Two soldering heads run on one beam. At the middle, this piece stops a runaway head from either side. One sits above the beam's centreline and one, turned over, below. Heights are from the centreline, depths forward from the beam's web, in mm.

- Rubber buffers, 10 across, arrive from both sides at height 28.5, depth 28.8. Their faces must be stopped 84 apart.
- Each pushes with up to 335 N, along the beam, one side at a time or both.
- The web has two M4 threads, 60 apart, at height 15.5. It is flat up to height 20, where a step comes forward.
- A guide rail fills heights 21 to 36, up to depth 18. It must not be touched.
- Belt idlers reach up to height 11.5.
- A cover's rib lies at depth 44, heights 19.5 to 27.5, and needs backing. Beside the rib the cover's inner face is at depth 48.
- 400 a year.

The buffers arrive in front of a rail that the stop may not touch, while the only threads lie below that rail. The piece therefore becomes a hook: a leg on the web, and a head that reaches up over the rail. It is milled from a 6061-T6 block and anodised.

The width is 84 mm, so its two ends are the stopping faces. The leg is 7.8 mm high and fits between idlers and step, with 0.5 mm below and 0.2 mm above. The head spans heights 19.8 to 34, which covers the whole buffer, and passes 1 mm in front of the rail. Its front ends 0.3 mm behind the cover's rib, so a pushed cover finds support.

Two long M4 screws run through the leg. A 335 N hit, 28.8 mm from the web, tips the piece about its far edge: 335 × 28.8 / 72 = 134 N on the screw nearer the hit, if that takes it alone. The screw heads sit on the front face, 0.3 mm short of the cover.

CAD program (CadQuery, mm):

```python
"""X stop. Reaches over the rail at mid-beam: it takes the buffers of both carriages, and backs the cover's rib.
Z is the height from the beam's centreline; the web's face lies at Y = 514, and forward is -Y."""

import cadquery as cq

CLEAR = {3: 3.4, 4: 4.5, 5: 5.5, 6: 6.6}
X_STROKE = (106, 406)
OVERTRAVEL = 2  # from each end of a stroke to its buffers
X_ENDS = (X_STROKE[0] - OVERTRAVEL, X_STROKE[1] + OVERTRAVEL)
BUFFER_H = 10
COLUMN_Y = 470
BEAM_WEB = (514, 518)
CARRIAGE_W = 104
X_STOP_W, X_STOP_Y, X_STOP_V, X_STOP_SCREWS = 2 * (X_ENDS[0] - BUFFER_H) - CARRIAGE_W, (COLUMN_Y + 0.3, 495), (12, 19.8, 34), [(-30, 15.5), (30, 15.5)]

screws = (
    cq.Workplane("XZ", origin=(0, X_STOP_Y[0], 0))
    .pushPoints(X_STOP_SCREWS)
    .circle(CLEAR[4] / 2)
    .extrude(-(BEAM_WEB[0] - X_STOP_Y[0]))
)

result = (
    cq.Workplane("YZ")
    .polyline([
        (X_STOP_Y[0], X_STOP_V[0]),
        (BEAM_WEB[0], X_STOP_V[0]),
        (BEAM_WEB[0], X_STOP_V[1]),
        (X_STOP_Y[1], X_STOP_V[1]),
        (X_STOP_Y[1], X_STOP_V[2]),
        (X_STOP_Y[0], X_STOP_V[2]),
    ])
    .close()
    .extrude(X_STOP_W / 2, both=True)
    .cut(screws)
)
```
